The upper arm of a powered exoskeleton hangs from this hub, which swings with the shoulder's lift shaft. Left and right arms should share one design.

Datum is the shaft's axis. The shaft is 35, with a key 10 × 8 × 50 that stands 3 out of it toward the outboard side. A shoulder on the shaft and a spacer ring hold the hub between faces 82 apart.

The arm's neck has a foot 82 across, facing up, 50 below the axis and 32 outboard. It has a 34 pilot 3 high, four M8 screws on a 40 square, and two 5 mm spring pins that stand 6 out of it, 12 to one side of its centre, 24 either way in- and outboard. On the other arm they are on the opposite side.

Inboard, a cross piece of the frame stands 56 from the axis; the hub swings 40° past it. Peak torque 116 N m; a hard stop gives 310. The arm also turns about the neck's own axis, which puts 98 N m on the neck's foot at peak and 310 at a hard stop. Four a year.

The key and the neck's pins set the stress. At the hard stop 310 N m / 17.5 mm is 17.7 kN, on 3 × 40 mm of straight key: 148 MPa. At the drive's peak it's 55. The pins stand 48 apart. If the screws' friction and the pilot took nothing, 310 N m about the neck would put 6.5 kN on each, over 5 × 5 mm of its hole: 258 MPa. 6061-T6 yields at 276 and bears them all, so the hub is milled from one block of it, 82 wide, and the keyway is broached.

Round the 35.06 bore the crown has a radius of 32, which leaves 14.5 of wall. From there the inboard flank slopes to a corner 14 inboard and 50 down. That corner is 52 from the axis, so it passes the cross piece at any angle. The bottom face backs the whole of the neck's foot.

The face has a 34 recess, 4 deep for the 3 high pilot, and four M8 threads 16 deep. There are four pin holes instead of two, a pair for each arm, so one hub serves left and right.

The part in FreeCAD (millimetres):

```python
"""Shoulder hub. x outward, y along the lift shaft's axis, z up."""

import math
import FreeCAD as App
import Part
from FreeCAD import Vector

PITCH = {3: 0.5, 4: 0.7, 5: 0.8, 6: 1, 8: 1.25, 12: 1.75}
CORE = {3: 2.5, 4: 3.3, 5: 4.2, 6: 5, 8: 6.8, 12: 10.2}
SLIP = 0.04  # added to the keyway's width
DOWEL, DOWEL_L = 5, 12  # the neck's spring pins, ISO 8752
LEAD = 0.5  # lead-in chamfer
SPIGOT = 3  # length of a pilot
SLOT8_GRID = 40
NECK_DOWELS = [(12, -24), (12, 24)]  # from the centre of the neck's foot: along the shaft, then outward; they carry the torque about the neck's axis
JOURNAL = 35
NECK_D = 82
NECK_PILOT = 34
FRAME_GAP = 84
KEY_W = 10
KEY_WAY = 3.3
HUB_W = FRAME_GAP - 2
ARM_OUT, ARM_DROP, SHOULDER_HUB_R, SHOULDER_HUB_CHEEK = 32, 50, 32, 38
UP = Vector(0, 0, 1)


def flat(points, along, d, depth, lead):
    """Flat-bottomed: a counterbore or a pilot's seat."""
    tools = []
    for p in points:
        tools.append(Part.makeCylinder(d / 2, depth, p, along))
        tools.append(Part.makeCone(d / 2 + lead, d / 2, lead, p, along))
    return tools


def blind(points, along, d, depth):
    """Blind, with the drill's cone at the bottom."""
    r = d / 2
    tools = []
    for p in points:
        tools.append(Part.makeCylinder(r, depth, p, along))
        tools.append(Part.makeCone(r, 0, r / math.tan(math.radians(59)), p + along * depth, along))
    return tools


def tapped(points, along, m, thread):
    """Blind, drilled three pitches deeper than the thread."""
    threads = [Part.makeCylinder(m / 2, thread, p, along) for p in points]
    return threads + blind(points, along, CORE[m], thread + 3 * PITCH[m])


def dowelled(points, along):
    """Blind, for half a dowel."""
    return blind(points, along, DOWEL, DOWEL_L / 2 + 2)


def bore_mouth(d, y, way):
    """The lead-in of a bore whose mouth is at y and looks toward way (1 or -1 along y)."""
    return Part.makeCone(d / 2 + LEAD, d / 2, LEAD, Vector(0, y, 0), Vector(0, -way, 0))


def cells(grid, nx, ny):
    return [((i - (nx - 1) / 2) * grid, (j - (ny - 1) / 2) * grid) for i in range(nx) for j in range(ny)]


HUB_BORE = JOURNAL + 0.06


def keyed_bore():
    """The hub's bore, with its keyway toward +x."""
    width = KEY_W + SLIP
    return [
        Part.makeCylinder(HUB_BORE / 2, HUB_W, Vector(0, -HUB_W / 2, 0), Vector(0, 1, 0)),
        Part.makeBox(JOURNAL / 2 + KEY_WAY, HUB_W, width, Vector(0, -HUB_W / 2, -width / 2)),
    ]


def shoulder_hub_outline(y):
    out = ARM_OUT + NECK_D / 2

    def on_crown(angle):
        a = math.radians(angle)
        return Vector(SHOULDER_HUB_R * math.cos(a), y, SHOULDER_HUB_R * math.sin(a))

    start, middle, end = on_crown(60), on_crown(132.5), on_crown(205)
    crown = Part.Arc(start, middle, end).toShape()
    sides = Part.makePolygon([
        end,
        Vector(ARM_OUT - NECK_D / 2 - 5, y, -ARM_DROP),
        Vector(out, y, -ARM_DROP),
        Vector(out, y, SHOULDER_HUB_CHEEK - ARM_DROP),
        start,
    ])
    return Part.Face(Part.Wire([crown] + sides.Edges))


HUB_SEAT = SPIGOT + 1
SHOULDER_HUB_HOLES = (tapped([Vector(ARM_OUT + x, y, -ARM_DROP) for x, y in cells(SLOT8_GRID, 2, 2)], UP, 8, 16)
                      + dowelled([Vector(ARM_OUT + y, s * x, -ARM_DROP) for x, y in NECK_DOWELS for s in (-1, 1)], UP))  # a pair for the left arm, and one for the right

hub = shoulder_hub_outline(-HUB_W / 2).extrude(Vector(0, HUB_W, 0))
tools = keyed_bore()
for s in (-1, 1):
    tools.append(bore_mouth(HUB_BORE, s * HUB_W / 2, s))
tools += SHOULDER_HUB_HOLES + flat([Vector(ARM_OUT, 0, -ARM_DROP)], UP, NECK_PILOT, HUB_SEAT, LEAD)
for tool in tools:
    hub = hub.cut(tool)

result = hub.removeSplitter()
Part.show(result)
```
